- It joins a wheel's gearmotor and bearing unit to two parallel suspension arms of a rescue robot.
- Datum: centre of the motor's mounting face; the axle points outward, z up.
- Motor: 36 mm across, running inboard from the face.
- Bearing unit: a 60 mm flange on the face, with four M4 screws on a 50 mm circle, at 45° to the vertical.
- Arms: 4 mm pins along the robot, 30 mm inboard of the face, at z 30 and 64. The arms' forks are 30 mm wide inside, and 28.5 mm between the flanges of their bushes.
- Above 48 mm from the axle, the wheel reaches 11 mm inboard of the face.
- Loads at the wheel's middle, 33 mm outboard: 250 N upward or 200 N along the robot. Motor torque up to 5 N m.
- Wet grit and stones. 120 a year.

Ring, motor sleeve and pin tower point three ways, so I sinter them as one piece in PA12 and ream only the pin bores.

The ring is 60 mm across and 8 mm thick, to back the flange. Lock nuts drop into slots behind it from the side, so the four screws tighten from the wheel's side with one key. The sleeve has a 36.4 mm bore and runs 38 mm inboard, which shields the gearbox and gives the tower a long root.

The tower is 28 mm wide, to fill the forks but for 0.25 mm of play on each side. Above z 42 its outer face steps back to 17 mm inboard, 6 mm clear of the tyre.

The upward knock acts 63 mm outside the pins: 250 x 63 = 15,750 N mm. Even on the tower's narrowest section, 28 x 21 mm, that would be only about 8 MPa, against some 45 MPa for the nylon.

The model, in CadQuery:

```python
"""Motor carrier."""

import cadquery as cq

CLEAR = {2.5: 2.9, 3: 3.4, 4: 4.5, 5: 5.5, 6: 6.6, 8: 9}  # screw: clearance hole
ARM_SPACING = 34
PIN_HOLE = 4
LUG_U = 14
CARRIER_PIN = (-30, 30)  # the lower outer pin, from the middle of the motor's face
RING_D, RING_T, SLEEVE_D, SLEEVE_L, SLEEVE_BORE = 60, 8, 45, 38, 36.4
NUT_SEAT, NUT_SLOT = 6, (8.4, 7.2, 8)  # lock nuts lie in slots behind the ring
FLANGE_PCD = 50


def bore(plane, d, start, end, lead=0.4):
    """A through bore with a lead-in at each mouth."""
    r = d / 2
    return (
        plane.moveTo(0, start)
        .lineTo(r + lead, start)
        .lineTo(r, start + lead)
        .lineTo(r, end - lead)
        .lineTo(r + lead, end)
        .lineTo(0, end)
        .close()
        .revolve(360, (0, 0), (0, 1))
    )


(v, low), high = CARRIER_PIN, CARRIER_PIN[1] + ARM_SPACING

tower = (
    cq.Workplane("YZ")
    .polyline([
        (-SLEEVE_L, 10), (-RING_T, 10), (-RING_T, 24),
        (v + 13, 42), (v + 13, high + 10), (-SLEEVE_L, high + 10),
    ])
    .close()
    .extrude(LUG_U, both=True)
    .edges("|X and >Z")
    .fillet(4)
)

carrier = (
    cq.Workplane("XZ")
    .circle(RING_D / 2)
    .extrude(RING_T)
    .union(cq.Workplane("XZ").circle(SLEEVE_D / 2).extrude(SLEEVE_L))
    .union(tower)
    .cut(bore(cq.Workplane("XY"), SLEEVE_BORE, -SLEEVE_L, 0, 0.8))
)
for z in (low, high):
    carrier = carrier.cut(bore(cq.Workplane("YX", origin=(0, v, z)), PIN_HOLE, -LUG_U, LUG_U))

flange_holes = (
    cq.Workplane("XZ")
    .polarArray(FLANGE_PCD / 2, 45, 360, 4)
    .circle(CLEAR[4] / 2)
    .extrude(RING_T)
)

long, wide, deep = NUT_SLOT
slot_start = (FLANGE_PCD - long) / 2
nut_slots = (
    cq.Workplane("XZ", origin=(0, -NUT_SEAT, 0))
    .polarArray((slot_start + RING_D) / 2, 45, 360, 4)
    .rect(RING_D - slot_start, wide)
    .extrude(deep)
)

result = carrier.cut(flange_holes).cut(nut_slots)
```
